Two upright cheeks, 2 mm thick, hold the tilting camera in a quadcopter's nose, and this part ties their tops together and keeps them in place; 300 a year. Take as datum the point midway between two M3 threaded posts, 33 mm apart, on their top faces: each cheek ends level with them 10.5 mm to its side, with a tab 3 mm long and 1.8 mm high whose middle lies 25.5 mm aft. The camera is 19 mm wide and pivots 12 mm aft of the datum and 9.5 mm below it; its body reaches 9.5 mm above and 9 mm behind the pivot, its lens, 15.5 mm across, reaches 25.5 mm ahead of it, and the whole tilts from 15° down to 60° up. The canopy's nose is screwed down on top, and the nose meets the ground first in many crashes.

The camera decides the shape. At 60° up its lens stands between the posts, the middle of its front 12.6 mm above their tops, which means the part cannot simply bridge them. It is a U, open to the front, with 20 mm between its legs: 0.5 mm of air each side of the camera. The camera's rear upper corner swings on a radius of 13.1 mm, and rises above the post tops when the camera looks down. The cross-bar therefore begins 22 mm aft, and its lower edge clears the swinging corner by 0.7 mm.

The bar is 11 mm wide and has two slots for the tabs. They are 2.1 mm wide, 0.1 over the cheek, and have round ends beyond the tab's 3 mm, so that its square corners go in. The tabs are held dry, and a broken cheek lifts out once the canopy and this part are off.

Loads in flight are small, so 2 mm phenolic laminate is enough for them, routed from sheet. It is thicker than the tabs are high, so nothing stands proud under the canopy.

A crash can break it. A leg is 6.5 mm wide where it meets the bar, 22 mm behind its post hole. If the post takes no share, 64 N sideways at the hole bends the leg to 64 × 22 / (2 × 6.5² / 6) = 100 MPa, about what such laminate bears. The part is then replaced, as a broken cheek is.

The model, in OpenSCAD:

```openscad
// Nose brace. The nose points to -X; the datum between the posts lies at X = -74, Y = 0, and the underside, on the post tops, is Z = 0.

$fn = 96;

M3_CLEAR = 3.2;
NOSE_POST = [-74, 16.5];
CAMERA_W = 19;
CHEEK_T = 2;
BRACE_T = 2;
TAB_PLAY = 0.1;
CHEEK_TOP_TAB = -48.5;
CHEEK_TOP_TAB_L = 3;
BRACE_HALF = [[-52, 10], [-72, 10], [-79, 13], [-79, 21.5], [-70, 21.5], [-64, 16.5], [-41, 16.5]];
CHEEK_Y = (CAMERA_W + CHEEK_T) / 2;

function xy(p) = [p.x, p.y];
function unit(v) = v / norm(v);

function symmetric(half) = concat(
    half,
    [for (i = [len(half) - 1 : -1 : 0]) [half[i].x, -half[i].y, half[i][2]]]
);

// The arc of radius r that rounds corner b between its neighbours a and c.
function corner_arc(a, b, c, r) =
    let (
        u = unit(a - b),
        v = unit(c - b),
        h = acos(u * v) / 2,
        centre = b + unit(u + v) * r / sin(h),
        start = b + u * r / tan(h) - centre,
        from = atan2(start.y, start.x),
        sweep = sign(cross(v, u)) * (180 - 2 * h),
        steps = ceil($fn * abs(sweep) / 360)
    )
    [for (i = [0 : steps]) centre + r * [cos(from + sweep * i / steps), sin(from + sweep * i / steps)]];

module both_sides(point) {
    for (side = [-1, 1])
        translate([point.x, side * point.y]) children();
}

// A face through the corners, each rounded by its third number.
module outline(corners) {
    n = len(corners);
    polygon([
        for (i = [0 : n - 1])
            each corner_arc(xy(corners[(i + n - 1) % n]), xy(corners[i]), xy(corners[(i + 1) % n]), corners[i][2])
    ]);
}

module slot(length, width) {
    hull()
        for (x = [-length / 2, length / 2])
            translate([x, 0]) circle(d = width);
}

linear_extrude(height = BRACE_T)
    difference() {
        outline(symmetric([for (p = BRACE_HALF) [p.x, p.y, p.y < 14 ? 1.5 : 3]]));
        both_sides([CHEEK_TOP_TAB, CHEEK_Y])
            slot(CHEEK_TOP_TAB_L, CHEEK_T + TAB_PLAY);
        both_sides(NOSE_POST)
            circle(d = M3_CLEAR);
    }
```
